Two identical axles carry the moving members of a prosthetic knee between the cheeks of an aluminium frame, each 8 mm thick and 46 mm apart. Seen from the frame's mid-plane, the 12 mm bore runs from the inner face at 31 mm to a blind seat 27 mm out on the other side, where an M8 × 16 button screw comes through the remaining 4 mm of wall; the member turns on two plain bushes of 12.05 mm bore, centred 18.3 mm either side. The worse-loaded axle takes 12.4 kN across the bushes once and less at every step, the joint turns through up to 94°, the screw must not pull the cheeks together, and 80 axles are used a year.

Half of 12.4 kN reaches each cheek. On the blind side the seat's centre is 25 mm out and the bush's 18.3 mm, so the bending is 6.2 kN × 6.7 mm = 41.5 N m. Tapped M8, a 12 mm shaft still has a modulus of 136 mm³, which gives 305 MPa. On the inner side the lever is 8.7 mm but the shaft is solid, which gives about 320 MPa. Hardened 420 stainless carries that and gives the bushes a hard, ground running surface of 11.98 mm. The axle is turned, then ground and blackened.

The screw draws the end into the blind seat and clamps only the 4 mm wall. To make sure of that, the shank is 58.1 mm long in a 58 mm bore. The 16 mm head stays 0.1 mm clear of the inner cheek and cannot squeeze the frame.

A 6 mm hexagon in the head holds the axle while the screw is tightened. The thread is 16 mm deep, and the screw uses 12 of them.

The part in FreeCAD (millimetres):

```python
"""Knee axle. z = 0 is its tapped end, at the blind seat 27 mm from the frame's mid-plane; z runs toward the head."""

import math
import FreeCAD as App
import Part
from FreeCAD import Vector

LEAD_IN = 0.3
JOURNAL_FIT = 0.02
AXLE_D, AXLE_HEAD_PLAY = 12, 0.1
AXLE_WALL = 4
AXLE_HEAD_D, AXLE_HEAD, AXLE_HEAD_BEVEL, AXLE_KEY = 16, 4, 1, 6
AXLE_THREAD, AXLE_THREAD_DEPTH, AXLE_DRILL, AXLE_DRILL_DEPTH = 8, 16, 6.8, 18.5
KEY_DEPTH, KEY_DRILL_DEPTH = 4, 5                               # hexagon sockets
FRAME_GAP = 46
CHEEK = 8
FRAME_WIDTH = FRAME_GAP + 2 * CHEEK


def key_socket(key):
    """A hexagon down from z = 0, broached in a drilled hole."""
    r = key / 2 / math.cos(math.radians(30))
    corners = [Vector(r * math.cos(math.radians(60 * i)), r * math.sin(math.radians(60 * i)), 0) for i in range(6)]
    hexagon = Part.Face(Part.makePolygon(corners + corners[:1]))
    socket = hexagon.extrude(Vector(0, 0, -KEY_DEPTH))
    return socket.fuse(drilled(key - 0.1, KEY_DRILL_DEPTH, 140)).removeSplitter()


def drilled(d, depth, point=118):
    """A blind hole down from z = 0 that ends in a drill's point."""
    return turned_piece([(0, 0), (d / 2, 0), (d / 2, -depth), (0, -depth - d / 2 / math.tan(math.radians(point / 2)))])


def turned_piece(profile):
    """A round piece from its half section (radius, z)."""
    points = [Vector(r, 0, z) for r, z in profile]
    face = Part.Face(Part.makePolygon(points + points[:1]))
    return face.revolve(Vector(0, 0, 0), Vector(0, 0, 1), 360)


def axle_profile(depth):
    r, head, under = (AXLE_D - JOURNAL_FIT) / 2, AXLE_HEAD_D / 2, depth + AXLE_HEAD_PLAY
    return [(r - LEAD_IN, 0), (r, LEAD_IN), (r, under), (head, under), (head, under + AXLE_HEAD - AXLE_HEAD_BEVEL), (head - AXLE_HEAD_BEVEL, under + AXLE_HEAD)]


depth = FRAME_WIDTH - AXLE_WALL

top = depth + AXLE_HEAD_PLAY + AXLE_HEAD
piece = turned_piece([(0, 0), *axle_profile(depth), (0, top)])
piece = piece.cut(key_socket(AXLE_KEY).translated(Vector(0, 0, top)))
piece = piece.cut(Part.makeCylinder(AXLE_THREAD / 2, AXLE_THREAD_DEPTH))
piece = piece.cut(drilled(AXLE_DRILL, AXLE_DRILL_DEPTH, 140).rotated(Vector(0, 0, 0), Vector(1, 0, 0), 180))

result = piece.removeSplitter()
Part.show(result)
```
